A gripping head hangs from the turning wrist of a gantry's column. This part joins the wrist's gearbox to the head. Heights run from the column's lower end, up positive.

- Two bearings, 25 mm bore and 12 mm wide, at −6 to 6 and 22 to 34; an M25 × 1.5 locknut, 9 mm thick, closes them from above.
- Gearbox shaft: 14 mm diameter, ending at 21, with a 5 mm key from 23 to 44. The gearbox body starts at 53.
- Bearing housing: 74 mm diameter, down to −8.
- Head plate: 10 mm thick, top face at −23, with a 63 mm register bore, six M8 × 20 screws on a 100 mm circle, and a 6 mm dowel 50 mm from the axis.
- Loads: 50 Nm torque, 1.3 kN hanging, 140 Nm tilting.
- 30 a year; heads are exchanged on site.

Torque enters at a 14 mm shaft and leaves at a 100 mm bolt circle, so the part is a hollow stem with a flange, turned in one piece. One piece keeps the register true to the bearing seats.

The stem is 25 mm for the bearings, with a 31 mm shoulder under the lower one. The thread starts above a 3 mm relief groove that begins just inside the upper bearing, so the locknut can close on its ring. The 14 mm bore and its keyway run right through, so the keyway can be broached.

Tilting is worst at the lower bearing: 140,000 / 1320 mm³ = about 106 MPa with the keyway taken off. The flange calls for bar over 100 mm thick, and normalised C45 of that size yields from about 275.

The flange is 120 mm across and 10 mm thick, all of it thread for the M8 screws, and clears the housing by 5 mm. A 62.85 mm spigot, 4 mm long, centres the head. The reamed 6.03 mm hole lets the dowel slide out when heads are changed.

CAD program (FreeCAD, mm):

```python
"""Wrist spindle."""

import math
import FreeCAD as App
import Part
from FreeCAD import Vector


def pair(half, middle=0):
    return (middle - half, middle + half)


def ring(count, diameter, first=0):
    turns = [math.radians(first + 360 * k / count) for k in range(count)]
    return [(diameter / 2 * math.cos(a), diameter / 2 * math.sin(a)) for a in turns]


WRIST_BEARINGS = (-6, 22)
FLANGE_Z, TOOL_BOLTS, TOOL_REGISTER, TOOL_DOWEL = -23, ring(6, 100), 63, [(0, 50)]
SPINDLE_THREAD, SPINDLE_KEYWAY = (25, 1.5, 36, 46), (5, 9.3)  # diameter, pitch, from, to; width, reach from the axis


def block(xs, ys, zs):
    return Part.makeBox(xs[1] - xs[0], ys[1] - ys[0], zs[1] - zs[0], Vector(xs[0], ys[0], zs[0]))


def holes(d, start, end, at):
    return [Part.makeCylinder(d / 2, end - start, Vector(x, y, start)) for x, y in at]


def turned(profile):
    """A half section (radius, z), revolved about the z axis."""
    points = [Vector(r, 0, z) for r, z in profile]
    face = Part.Face(Part.makePolygon(points + points[:1]))
    return face.revolve(Vector(0, 0, 0), Vector(0, 0, 1), 360)


back, shoulder, (_, _, runout, top) = FLANGE_Z + 10, WRIST_BEARINGS[0], SPINDLE_THREAD
register = (TOOL_REGISTER - 0.15) / 2
nose = [(7, FLANGE_Z - 4), (register - 0.5, FLANGE_Z - 4), (register, FLANGE_Z - 3.5), (register, FLANGE_Z), (59.5, FLANGE_Z), (60, FLANGE_Z + 0.5)]
stem = [(60, back - 0.5), (59.5, back), (15.5, back), (15.5, shoulder), (12.5, shoulder), (12.5, runout - 3), (11.3, runout - 3), (11.3, runout), (12.5, runout)]
part = turned([*nose, *stem, (12.5, top - 1), (11.5, top), (7, top)])
part = part.cut(block((0, SPINDLE_KEYWAY[1]), pair(SPINDLE_KEYWAY[0] / 2), (FLANGE_Z - 4, top)))
part = part.cut(holes(8, FLANGE_Z, back, TOOL_BOLTS))
part = part.cut(holes(6.03, FLANGE_Z, back, TOOL_DOWEL))

result = part
Part.show(result)
```
